We need a sink for a thermoelectric cooler, 250 a year. It must shed 52 W into 35 °C air and stay well below 70 °C, where a cut-out trips.

Datum: centre of the top face, x across, y to the rear, in mm. A 30 x 30 module stack sits in the middle, pressed down by two M3 screws at (±21, 0) that pull 360 N each and reach 5.4 deep. A cover over the cold parts is held by M3 screws at (±43, 0), and the cut-out by one at (22, 36).

The sink stands on a sheet-metal plate 45 below the top face, 132 wide and 94 deep, with M3 nuts at (±54, ±30). An 80 mm fan under that plate blows up through a 76 mm opening. The air can leave to the front and the rear.

Air arrives from below and leaves along y, so straight fins along y suit it, and a constant section can be extruded and sawn to 86 mm. Aluminium 6063 extrudes well and conducts well.

Twelve fins, 1.8 thick and 30 high at 7 mm pitch, hang from a 10 mm base. With the legs and the base between them they give about 0.074 m². At an assumed 40 W/m²K, 52 W raises the sink by 18 K, to 53 °C.

The base is 10 mm thick so that the M3 threads can be 7 deep and stay blind; the clamp screws need 5.4. It also spreads the heat from the 30 mm module to the outer fins.

Two 4 mm legs carry the sink, with feet reaching 11 mm outwards so that the mounting screws are reached from above. The fins end 5 mm above the plate, which lets the air spread beyond the fan's opening. Only the top is faced, for the module.

The model, in FreeCAD:

```python
"""Heat sink."""

import FreeCAD as App
import Part
from FreeCAD import Vector


def grid(xs, ys):
    return [(x, y) for y in ys for x in xs]


def both(half, middle=0):
    return (middle - half, middle + half)


M3 = 3
M3_CLEAR = 3.4
THREAD_DEPTH = 7  # blind M3 holes
CLAMPS = both(21)
CASING_SCREWS = both(43)
SINK, SINK_H, SINK_BASE, SINK_LEG, SINK_FOOT = (96, 86), 45, 10, 4, 11
FINS, FIN_PITCH, FIN_T, FIN_H = 12, 7, 1.8, 30
SINK_SCREWS = grid(both(54), both(30))
CUTOUT_AT = (22, 36)


def sink_outline():
    """The extrusion's section in x and z, its top face at z = 0."""
    edge, toe = SINK[0] / 2, SINK[0] / 2 + SINK_FOOT
    half = [(edge, 0), (edge, SINK_LEG - SINK_H), (toe, SINK_LEG - SINK_H), (toe, -SINK_H), (edge - SINK_LEG, -SINK_H), (edge - SINK_LEG, -SINK_BASE)]
    for k in range(FINS // 2, 0, -1):
        inner, outer = both(FIN_T / 2, (k - 0.5) * FIN_PITCH)
        half += [(outer, -SINK_BASE), (outer, -SINK_BASE - FIN_H), (inner, -SINK_BASE - FIN_H), (inner, -SINK_BASE)]
    return half + [(-x, z) for x, z in reversed(half)]


SINK_TAPS = grid(CLAMPS + CASING_SCREWS, [0]) + [CUTOUT_AT]

points = [Vector(x, -SINK[1] / 2, z) for x, z in sink_outline()]
profile = Part.Face(Part.makePolygon(points + points[:1]))
sink = profile.extrude(Vector(0, SINK[1], 0))

holes = [Part.makeCylinder(M3_CLEAR / 2, SINK_H + 2, Vector(x, y, -SINK_H - 1)) for x, y in SINK_SCREWS]
holes += [Part.makeCylinder(M3 / 2, THREAD_DEPTH + 1, Vector(x, y, -THREAD_DEPTH)) for x, y in SINK_TAPS]

result = sink.cut(holes)
Part.show(result)
```
